Each of these gears works two legs of a walking toy, one on either face. Datum: gear axis, z from the middle of its frame, in mm.
- Driven by a 16-tooth pinion, module 1, 20 degrees, 18 away; ratio 20 to 16.
- Lies between two plates whose inner faces are at z ±2.8 and outer faces at ±5. They can be bored to suit.
- Connecting rods turn in the planes from z ±6 outward and sweep across the gear's axis.
- Two crank pins, one from each face, at 5.5 radius and half a turn apart. Shank 3.3, 2.8 long, then a 2.7 stem with barbs that catch 8.7 below the face at z ±5.8.
- A child must be able to time the gears by eye.
- Stall: 106 N mm, 19 N at a crank pin. 103 rpm.
- 400,000 a year.

Because the rods sweep across the axis, no axle may stand out there. I let a broad hub run in the plates instead. At 17 mm it is just under the 17.5 mm tooth-root circle, and the crank pins fit inside it.

The gear is moulded in ABS. Its 20 teeth are 5.2 mm wide, which leaves 0.2 mm to each plate. At stall they carry 106/10 = 10.6 N, or 10.6/(5.2 × 0.32) = 6.4 MPa.

The hub is cored to 1.2 mm walls, ribs and five tubes round a 1.4 mm web. All end at z ±5.8, so a rod slides on one flat face and catches on nothing. The crank holes have a 3.4 mm seat at each face and a 2.8 mm waist between; a pin's barbs catch behind the waist. Both holes are the same from either face, so the gear goes in either way up. Dots mark the teeth in line with them.

CAD program (build123d, mm):

```python
"""Crank gear. Rim, ribs and tubes end in one plane, which is the rod's thrust face. A dot marks the two teeth in line with the crank holes."""

import math
from build123d import *

DRAFT, SLIGHT_DRAFT = 1, 0.6
PLAY = 0.2  # on the diameter of a moulded pivot, and between links
LEAD_IN = 0.3
TAPER = math.tan(math.radians(SLIGHT_DRAFT))  # of the three small tubes' bores
CRANK_R = 5.5
ROD_IN = 6
CRANK_BORE = 3.4
CRANK_SEAT = 2.9
WAIST_D = 2.8
SIDE_M = 1
CRANK_Z = 20
SIDE_BACKLASH = 0.12
SIDE_FACE, GEAR_WEB = 5.2, 1.4
HUB_D, HUB_WALL, HUB_END = 17, 1.2, ROD_IN - PLAY
TUBE_D, SMALL_TUBE_AT, SMALL_TUBE_BORE, HUB_RIB = 5.3, 4.2, 2.5, 2
GATE_RELIEF = 0.2  # the gated tooth is so much shorter, for the scar
DOT_D = 0.8
MARK_DEPTH = 0.3
CRANK_DOT_AT = 9.4
POCKET_R = 0.5


def polar(radius, degrees):
    return Vector(radius, 0).rotate(Axis.Z, degrees)


def gear_outline(module, teeth, shift=0, addendum=1, dedendum=1.25, backlash=0):
    """Involute teeth of 20 degrees, the first one on +x."""
    pressure = math.radians(20)
    pitch_r = module * teeth / 2
    base, tip, root = pitch_r * math.cos(pressure), pitch_r + module * (addendum + shift), pitch_r - module * (dedendum - shift)
    thickness = module * (math.pi / 2 + 2 * shift * math.tan(pressure)) - backlash
    start = max(base, root)

    def half_angle(r):
        roll = math.acos(min(base / r, 1))
        return math.degrees(thickness / (2 * pitch_r) + math.tan(pressure) - pressure - math.tan(roll) + roll)

    with BuildSketch() as outline:
        with BuildLine():
            for k in range(teeth):
                middle = 360 * k / teeth
                for way in (-1, 1):
                    ThreePointArc(*(polar(r, middle + way * half_angle(r)) for r in (start, (start + tip) / 2, tip)))
                    if root < start:
                        Line(*(polar(r, middle + way * half_angle(r)) for r in (root, start)))
                RadiusArc(polar(tip, middle + half_angle(tip)), polar(tip, middle - half_angle(tip)), tip)
                RadiusArc(polar(root, middle + 360 / teeth - half_angle(root)), polar(root, middle + half_angle(root)), root)
        make_face()
    return outline.sketch


def blunted(pockets, radius):
    """Pockets with round corners; crumbs too small for a mould's steel are left out."""
    with BuildSketch() as rounded:
        for pocket in pockets.filter_by(lambda face: face.area > 3):
            add(offset(offset(pocket, -radius, mode=Mode.PRIVATE), radius, mode=Mode.PRIVATE))
    return rounded.sketch


def seat_bore(diameter, depth, taper=TAPER):
    """A bore from its floor at z = 0 up to the lead-in at its mouth."""
    r = diameter / 2
    mouth = r + (depth - LEAD_IN) * taper
    with BuildPart() as bore:
        with BuildSketch(Plane.XZ):
            Polygon((0, 0), (r, 0), (mouth, depth - LEAD_IN), (mouth + LEAD_IN, depth), (0, depth), align=None)
        revolve(axis=Axis.Z)
    return bore.part


def gated_tip(teeth):
    return SIDE_M * (teeth / 2 + 1) - GATE_RELIEF


def side_teeth(teeth):
    """The toothed disc of a side gear, drafted both ways from its middle plane; the tooth on +x takes the gate."""
    with BuildPart() as disc:
        with BuildSketch():
            add(gear_outline(SIDE_M, teeth, backlash=SIDE_BACKLASH))
            with Locations((gated_tip(teeth), 0)):
                Rectangle(SIDE_M, 2 * SIDE_M, align=(Align.MIN, Align.CENTER), mode=Mode.SUBTRACT)
        extrude(amount=SIDE_FACE / 2, dir=(0, 0, 1))
        draft(disc.faces().filter_by(Axis.Z, reverse=True), Plane.XY, SLIGHT_DRAFT)
        mirror(about=Plane.XY)
    return disc.part


def both_ways(x, y):
    return [(-x, y), (x, y)]


crank_holes, small_holes = both_ways(CRANK_R, 0), [(0, -SMALL_TUBE_AT), (0, 0), (0, SMALL_TUBE_AT)]
with BuildPart() as gear:
    add(side_teeth(CRANK_Z))
    for way in (-1, 1):
        with BuildSketch(Plane.XZ):
            Polygon((0, way * SIDE_FACE / 2), (HUB_D / 2, way * SIDE_FACE / 2), (HUB_D / 2 - 0.05, way * (HUB_END - LEAD_IN)), (HUB_D / 2 - LEAD_IN, way * HUB_END), (0, way * HUB_END), align=None)
        revolve(axis=Axis.Z)
        with BuildSketch(Plane(origin=(0, 0, way * HUB_END), x_dir=(1, 0, 0), z_dir=(0, 0, -way))) as pockets:
            Circle(HUB_D / 2 - HUB_WALL)
            with Locations(crank_holes + small_holes):
                Circle(TUBE_D / 2, mode=Mode.SUBTRACT)
            Rectangle(HUB_D, HUB_RIB, mode=Mode.SUBTRACT)
            Rectangle(HUB_RIB, HUB_D, mode=Mode.SUBTRACT)
            add(blunted(pockets.faces(), POCKET_R + 0.1), mode=Mode.REPLACE)
        extrude(amount=HUB_END - GEAR_WEB / 2, taper=DRAFT, mode=Mode.SUBTRACT)
        with Locations([(*at, way * SIDE_FACE / 2) for at in both_ways(CRANK_DOT_AT, 0)]):
            Cylinder(DOT_D / 2, 2 * MARK_DEPTH, mode=Mode.SUBTRACT)
    for over in (Rot(0, 0, 0), Rot(180, 0, 0)):
        with Locations([over * Pos(*at, HUB_END - CRANK_SEAT) for at in crank_holes]):
            add(seat_bore(CRANK_BORE, CRANK_SEAT, taper=0), mode=Mode.SUBTRACT)
        with Locations([over * Pos(at) for at in small_holes]):
            add(seat_bore(SMALL_TUBE_BORE, HUB_END), mode=Mode.SUBTRACT)
    with BuildSketch():
        with Locations(crank_holes):
            Circle(WAIST_D / 2)
    extrude(amount=HUB_END, both=True, taper=-SLIGHT_DRAFT, mode=Mode.SUBTRACT)

result = gear.part
```
